Thirty of these bars, 12° apart with 0.8 mm of mica between neighbours, form the commutator of a 24 V motor that turns at up to 2400 rpm unloaded, so 360,000 are needed a year. Measured forward from the brush plate's front face, a brush 8 mm wide runs on their 55 mm track from 0.15 to 16.15 mm, and each bar must take two coil ends of 1.9 mm insulated wire, one above the other, which arrive from the front; on the inside, an insulating hub is moulded against the bars round a 25 mm steel bush. Up to 17.8 mm forward nothing may pass 29.5 mm from the axis, the coil heads begin at 37.7 mm, and a bar under a brush carries up to 15 A at full load and 100 A at a start.

A bar has to carry brush current, hold two coil ends and stay in the hub at speed. It is ETP copper, for its conductivity, sawn from a drawn wedge profile, since one section serves the whole 32 mm length.

Two wires stack 3.8 mm high. Under the 27.5 mm track radius, even a slot down to the bar's root at 24.2 mm would be only 3.3 mm deep. The front 5 mm therefore rises to 30.5 mm. Its slot, 2 mm wide and 5.2 mm deep, leaves 1.4 mm of copper above the wires to press shut over them. The 16 mm saw runs out 5.5 mm into the track and stops 1.8 mm short of the brush.

A dovetail, 2 mm wide at the neck and 3 mm at its foot, locks into the moulded hub. It holds about 9 N: 5.6 g x (251 rad/s)² x 26 mm.

Slots are sawn after moulding, all thirty in one set-up. The track is turned on the wound armature, so it runs true to the journals.

The part in CadQuery (millimetres):

```python
"""Commutator bar.

The motor's axis is z, forward positive; z = 0 is the middle of the bar's length, 12.5 mm forward of the brush plate's front face.
"""

from math import cos, radians, tan
import cadquery as cq

BARS = 30
BAR_L = 32
MICA_T = 0.8
COMMUTATOR_D = 55
BAR_ROOT = 24.2
ANCHOR = [(24.2, 1), (22.6, 1.5)]
RISER_R, RISER_L, WIRE_FLOOR, WIRE_SLOT_W, SAW_D = 30.5, 5, 25.3, 2, 16  # two coil ends lie in each riser, under 1.4 of copper to close


def bar_section():
    """A commutator bar on the x axis, with its dovetail anchor."""
    half = radians(180 / BARS)
    side = [*ANCHOR[::-1], *[(x, x * tan(half) - MICA_T / 2 / cos(half)) for x in (BAR_ROOT, RISER_R + 1)]]
    return cq.Workplane("XY").polyline([(x, -y) for x, y in side] + side[::-1]).close()


slotted = True

end, track = BAR_L / 2, COMMUTATOR_D / 2
bar = (
    bar_section()
    .extrude(end, both=True)
    .intersect(cq.Workplane("XY").circle(RISER_R).extrude(end, both=True))
    .cut(
        cq.Workplane("XY", origin=(0, 0, -end))
        .circle(RISER_R + 1)
        .circle(track)
        .extrude(BAR_L - RISER_L)
    )
)
if slotted:
    bar = bar.cut(
        cq.Workplane("XZ")
        .center(WIRE_FLOOR + SAW_D / 2, end)
        .slot2D(2 * RISER_L + SAW_D, SAW_D, 90)
        .extrude(WIRE_SLOT_W / 2, both=True)
    )

result = bar
```
